Folding propeller blades of glass-filled nylon swing on steel pins. This part lies between the two.
- The pin is a 5 mm stainless dowel. The blade must swing on it without rattling.
- The blade's eye is 16 mm across and 6.5 mm thick, with a nylon washer under it and a squeezed rubber one on top, which gives the blade its friction. Both also touch this part.
- In flight the blade pulls sideways on the pin with 1 kN and hardly turns. It swings through about 220 degrees only when folded or opened by hand.
- The nylon is moulded round this part at about 280 °C. Afterwards the two must not part, along the pin or round it.
- Pressure on the nylon should stay under 25 MPa.
- No grease, because grit and spray reach the joint.
- 3,200 a year.

Phosphor bronze runs dry on a stainless pin, stands the moulding heat and turns quickly from bar.

The bore is 5.03 mm, which gives 0.03 mm of play. The outside is 7 mm across the crests of its knurl, so 1 kN spreads over 7 x 6.5 mm, or 22 MPa on the nylon, and 23 MPa if only the 6.6 mm across the roots is counted. Straight on the 5 mm pin, the nylon would see 31 MPa. The wall is still 1 mm thick, or 0.8 mm under the knurl and 0.7 mm under the groove, and 4.5 mm of nylon remains round it in the eye.

The length matches the eye at 6.5 mm, so both faces finish flush against the washers. A groove 2 mm wide and 0.3 mm deep runs round the middle. Nylon flows into it and holds the bush endways. Against turning, a plain outside would have only the shrinkage of the nylon, which eases as the nylon creeps and takes up water. Against it work the rubber washer, which drags on the bush's face, and any grit that binds the dry pin.

So the outside has a straight knurl of 0.5 mm pitch on both sides of the groove, 7 mm across the crests and 0.2 mm deep, and the nylon flows into it. If grit bound the pin so hard that it dragged with the whole 1 kN, it would turn the bush with 1 kN x 2.5 mm, or 2.5 N m. That is 0.71 kN at the crests, on 44 ridges of nylon 0.4 mm wide and 4.5 mm long, or 9 MPa in shear. Damp nylon bears over 20 MPa even without its glass. The knurl is rolled before the bore is drilled, so that the thin wall stays round.

CAD program (FreeCAD, mm):

```python
"""Blade bush. Moulded into the blade's eye, where its groove holds it endways and its knurl keys it; it turns on the pivot pin."""

import FreeCAD as App
import Part
from FreeCAD import Vector

EYE_THICK = 6.5
EYE_BUSH = 7
EYE_GROOVE = 2
EYE_GROOVE_DEEP = 0.3
KNURL = 44  # grooves round the outside, at a pitch of 0.5
KNURL_DEEP = 0.2  # less than the round groove, whose floor stays plain
PIVOT_D = 5
PIVOT_PLAY = 0.03


def cylinder(radius, height):
    """A cylinder about z, centred on the origin."""
    return Part.makeCylinder(radius, height, Vector(0, 0, -height / 2))


r = EYE_BUSH / 2
groove = cylinder(r + 1, EYE_GROOVE).cut(cylinder(r - EYE_GROOVE_DEEP, EYE_GROOVE))
bush = cylinder(r, EYE_THICK).cut(groove)
bush = bush.cut(cylinder((PIVOT_D + PIVOT_PLAY) / 2, 2 * EYE_THICK))

# the straight knurl, with flanks at 90 degrees
corners = [(r - KNURL_DEEP, 0), (r, -KNURL_DEEP), (r + KNURL_DEEP, 0), (r, KNURL_DEEP)]
points = [Vector(x, y, -EYE_THICK) for x, y in corners]
cutter = Part.Face(Part.makePolygon(points + points[:1])).extrude(Vector(0, 0, 2 * EYE_THICK))
knurl = [cutter.rotated(Vector(0, 0, 0), Vector(0, 0, 1), i * 360 / KNURL) for i in range(KNURL)]

result = bush.cut(knurl)
Part.show(result)
```
